The insulating rotor of a three-pole 12 kV switch turns 60° each way and carries the live blades. It works in SF6 at 0.45 bar, with 75 kV impulse between poles.

All positions are from the front wall of the gas room. Blade pairs are centred at 117, 327 and 537 mm. Each blade is a V of two arms 120° apart, 32 mm wide, 4.76 mm thick, reaching 108 mm from the axis. The two blades of a pair rest 5 mm apart, must be free to move 2 mm outwards each, and are joined by 8 mm screws 60.3 mm from the axis. Fixed contacts come within 78 mm of the axis.

At the rear a bearing block, 25 mm bore and 12 mm thick, begins at 592 mm. At the front a steel hub, 28.6 mm across flats and 30 mm long, brings in up to 110 N m. Blades must be replaceable before the housing is closed. 1,500 a year.

The rotor must insulate, hold a steel hub and carry three sets of blades, so I cast it in epoxy round the hub by pressure gelation. The body is a 50 mm bar, 591.5 mm long, which leaves 0.5 mm of end play. A 24.7 mm stub runs in the rear block, and a 70 mm boss surrounds the hub.

At each pole a 70 mm collar has two windows, with a 5 mm web between them that sets the blades' rest gap. Each window is 6.96 mm deep: the blade plus 2.2 mm to move. It is open along one arm, so a blade slides in from the side. The web is 112 mm across and ends just inside the screws.

The windows cut deep, and torque passes each blade only through the uncut segments of the collar, so this is where I would test the rotor in torsion. Between poles, three 80 mm sheds lengthen the surface path from 174 to 260 mm.

The part in build123d (millimetres):

```python
"""Rotor. The origin is on its axis, halfway along the 591.5 mm body; z runs toward the front, and the gas room's front wall is at z = 296."""

from build123d import *

AXIS_Z, POLE_PITCH = 242, 210
POLES = (-POLE_PITCH, 0, POLE_PITCH)
HEAVY = 6.35
DOWN = (Align.CENTER, Align.CENTER, Align.MAX)


def polar(radius, angle):
    return Vector(radius, 0).rotate(Axis.Z, angle)


WALL = 11
TUB_Y = 307
ROOM_Y = TUB_Y - WALL
CONTACT_BEND = 20
COPPER_R = 8
THROW = 60
BLADE_Y = CONTACT_BEND + COPPER_R + HEAVY / 2
BLADE_T = 4.76
BLADE_W = 32
BLADE_R = 108
BLADE_GAP = 5
BLADE_LIFT = 2.2
BLADE_CORNER = 8
ARMS = (0, -2 * THROW)
ROTOR_D = 50
ROTOR_BOSS = (70, 36)
ROTOR_WEB = 112
ROTOR_Y = ROOM_Y - 0.25
HUB_AF = 28.575
HUB_L = 30
BLOCK_T = 12
BLOCK_BORE = 25


def length_of(steps):
    return sum(step[1] for step in steps)


ROTOR_HUB = [(33.2, 12), (26, 6), (33.2, HUB_L - 18)]


def outline(corners):
    """A polygon; a third number rounds its corner."""
    with BuildSketch() as sketch:
        with BuildLine():
            Polyline([corner[:2] for corner in corners], close=True)
        make_face()
        for x, y, radius in (corner for corner in corners if len(corner) > 2):
            fillet(sketch.vertices().sort_by_distance((x, y, 0))[0], radius)
    return sketch.sketch


def grooves_of(steps):
    return [k for k in range(1, len(steps) - 1) if steps[k][0] < min(steps[k - 1][0], steps[k + 1][0])]


def contour(steps):
    """Corners (radius, z) of a turned piece; ends and shoulders are chamfered, flanks of grooves are not."""
    points, z, grooves = [], 0, grooves_of(steps)
    for k, (d, length, *given) in enumerate(steps):
        edge = given[0] if given else 0.5
        low, high = (edge * (j not in grooves and (not 0 <= j < len(steps) or steps[j][0] < d)) for j in (k - 1, k + 1))
        points += dict.fromkeys([(d / 2 - low, z), (d / 2, z + low), (d / 2, z + length - high), (d / 2 - high, z + length)])
        z += length
    return points


def turned(steps, across_flats=None):
    revolve(Plane.XZ * outline([(0, 0), *contour(steps), (0, length_of(steps))]), Axis.Z)
    if across_flats:
        extrude(hexagon(across_flats), length_of(steps), mode=Mode.INTERSECT)


def hexagon(across_flats):
    with BuildSketch() as sketch:
        RegularPolygon(across_flats / 2, 6, major_radius=False)
    return sketch.sketch


def at(x, y, z, turn=(0, 0, 0)):
    return Location((x, y, z + AXIS_Z), turn)


def front(place, y, angle=0):
    """A place in the switch, with the piece's z toward the front."""
    return at(Vector(place).X, y, Vector(place).Y, (90, 0, angle))


CENTRE = (0, 0)
OVER = (0, 180, 0)
FLIP = Rot(*OVER)
HUB_SEAT = front(CENTRE, -ROTOR_Y) * FLIP


def plug(steps, across_flats=None):
    """A turned piece without its holes."""
    with BuildPart() as part:
        turned(steps, across_flats)
    return part.part


def vee(width):
    """The outline of a blade."""
    with BuildSketch() as sketch:
        Circle(width / 2)
        for angle in ARMS:
            Rectangle(BLADE_R, width, rotation=angle, align=(Align.MIN, Align.CENTER))
        fillet(sketch.vertices().sort_by_distance((0, 0, 0))[-4:], BLADE_CORNER)
    return sketch.sketch


with BuildPart() as rotor:
    Cylinder(ROTOR_D / 2, 2 * ROTOR_Y)
    with Locations((0, 0, -ROTOR_Y)):
        Cylinder(BLOCK_BORE / 2 - 0.15, BLOCK_T, align=DOWN)
    with Locations((0, 0, ROTOR_Y)):
        Cylinder(ROTOR_BOSS[0] / 2, ROTOR_BOSS[1], align=DOWN)
    with BuildPart() as collars:
        with Locations(*[(0, 0, -y - BLADE_Y) for y in POLES]):
            Cylinder(ROTOR_BOSS[0] / 2, ROTOR_BOSS[1])
            Cylinder(ROTOR_WEB / 2, BLADE_GAP)
        with Locations(*[(0, 0, side * POLE_PITCH / 2 - BLADE_Y + shift) for side in (-1, 1) for shift in (-25, 0, 25)]):
            Cylinder(40, 5)  # sheds between the poles
        fillet(collars.edges().filter_by(GeomType.CIRCLE).filter_by(lambda edge: edge.radius > ROTOR_BOSS[0] / 2 + 1), 1.5)
    # Each blade slides into its window along one arm.
    with BuildSketch(mode=Mode.PRIVATE) as window:
        Rectangle(2 * BLADE_R, BLADE_W + 0.3)
        add(vee(BLADE_W + 0.3))
        Polygon((0, 0), (-BLADE_R, 0), polar(BLADE_R, ARMS[1]), align=None)
    slot = extrude(window.sketch, BLADE_T + BLADE_LIFT, mode=Mode.PRIVATE)
    with Locations(*[(0, 0, z - y - BLADE_Y) for y in POLES for z in (BLADE_GAP / 2, -BLADE_GAP / 2 - BLADE_T - BLADE_LIFT)]):
        add(slot, mode=Mode.SUBTRACT)
    with Locations(front(CENTRE, 0).inverse() * HUB_SEAT):
        add(plug(ROTOR_HUB, HUB_AF), mode=Mode.SUBTRACT)

result = rotor.part
```
